This conductor joins one phase lead of a servo motor to two pairs of coils.

It lies in a plastic ring's groove, 4 wide on a mean radius of 79.9 and 4 deep. Heights count from the groove's floor, angles anticlockwise from the horizontal. At −41° and 139° a coil's end, two wires of 1.4 side by side, rises at radius 79.4. The phase lead, 3.5 mm² of strand, arrives radially at 90°, its centre 13 up. All three are welded with tongs, which need about 10 of free height above the plastic. A cover closes the space at 17.2.

Grooves at radii 85.5 and 74.3 hold other phases; keep 4 of air to them. Current: 21 A continuous, 63 A for seconds. 4,000 a year.

The lead lands between the two coil ends, so each arm of the ring carries half the current. A copper section of 1.2 × 4 then sees 10.5 / 4.8 = 2.2 A/mm² continuously and 6.6 at peak.

The ring is laser-cut from 1.2 mm sheet with its tabs in one piece, rolled to radius and tinned. It stands upright against the groove's outer wall, which leaves the wires room on its inner face and 4.4 of air to like bars in the next grooves. It spans only the 184° from tab to tab, as nothing has to be reached beyond them.

Two tabs 5 wide rise to 16, which is 12 clear of the plastic for the tongs and 1.2 under the cover. At 90° a 7 mm tab has a slot 2.5 wide, with its floor at 11.75, and the lead drops into this fork before welding.

The part in FreeCAD (millimetres):

```python
"""Bus ring V."""

import math
import FreeCAD as App
import Part
from FreeCAD import Vector

POWER_AT = 120
THICK_PINS = [(x, 0) for x in (-9.2, 0, 9.2)]  # places of the power connector's pins for phases U, V and W, above the rings
STACK_AT = 37
SHEET = 0.5
SHEETS = 110
TEETH = 12
BOBBIN_H = 13
RING_FLOOR = 2
RING_GROOVE = 4
BUS_R = {ring: 85.5 - 5.6 * k for k, ring in enumerate(("U", "V", "W", "Star"))}  # middles of the grooves; 4.4 of air between the bars
BUS_T, BUS_H, TAB_H, TAB_W, FORK_W, FORK_GAP = 1.2, 4, 16, 5, 7, 2.5  # bars of 4.8 mm2, whose tabs stand 12 clear of the plastic
COIL_PHASES = "UUVVWWUUVVWW"
LEAD_ANGLE = 11
STACK = SHEET * SHEETS
STACK_END = STACK_AT + STACK
RING_AT = STACK_END + BOBBIN_H
BUS_AT = RING_AT + RING_FLOOR


def bar_radius(ring):
    """Of a bar's inner face; the bar lies against the outer wall of its groove."""
    return BUS_R[ring] + RING_GROOVE / 2 - BUS_T


def arc_angle(length, radius):
    return math.degrees(length / radius)


def coil_ends():
    """Ring and angle at which the first coil of each pair meets its phase, and the second the star point."""
    return [("Star" if k % 2 else phase, 90 + 360 / TEETH * k + (LEAD_ANGLE if k % 2 else -LEAD_ANGLE)) for k, phase in enumerate(COIL_PHASES)]


def bar_tabs(ring):
    """The angles of a bar's tabs, anticlockwise from one end to the other; every bar is open at the bottom."""
    return sorted((angle + 90) % 360 - 90 for name, angle in coil_ends() if name == ring)


def bar_ends(ring):
    half = arc_angle(TAB_W / 2, bar_radius(ring))
    return bar_tabs(ring)[0] - half, bar_tabs(ring)[-1] + half


def bar_forks(ring):
    """The angle of the fork in which a phase lead ends, straight under its pin."""
    return [math.degrees(math.acos(x / (bar_radius(ring) + BUS_T / 2))) for phase, (x, _) in zip("UVW", THICK_PINS) if phase == ring]


def sector(inner, outer, low, high, start, end):
    corners = [(inner, low), (outer, low), (outer, high), (inner, high), (inner, low)]
    face = Part.Face(Part.makePolygon([Vector(r, 0, z) for r, z in corners]))
    piece = face.revolve(Vector(0, 0, 0), Vector(0, 0, 1), end - start)
    return piece.rotated(Vector(0, 0, 0), Vector(0, 0, 1), start)


FORK_FLOOR = POWER_AT - FORK_GAP / 2 - BUS_AT
ring = "V"

inner, outer = bar_radius(ring), bar_radius(ring) + BUS_T
bar = sector(inner, outer, 0, TAB_H, *bar_ends(ring))

# clear the space above the bar between neighbouring tabs and forks
uprights = sorted([(angle, TAB_W) for angle in bar_tabs(ring)] + [(angle, FORK_W) for angle in bar_forks(ring)])
for (angle, width), (next_angle, next_width) in zip(uprights, uprights[1:]):
    start = angle + arc_angle(width / 2, inner)
    end = next_angle - arc_angle(next_width / 2, inner)
    bar = bar.cut(sector(inner - 1, outer + 1, BUS_H, TAB_H + 1, start, end))

for angle in bar_forks(ring):
    slot = Part.makeBox(4 * BUS_T, FORK_GAP, TAB_H, Vector(inner - 2 * BUS_T, -FORK_GAP / 2, FORK_FLOOR))
    bar = bar.cut(slot.rotated(Vector(0, 0, 0), Vector(0, 0, 1), angle))

result = bar
Part.show(result)
```
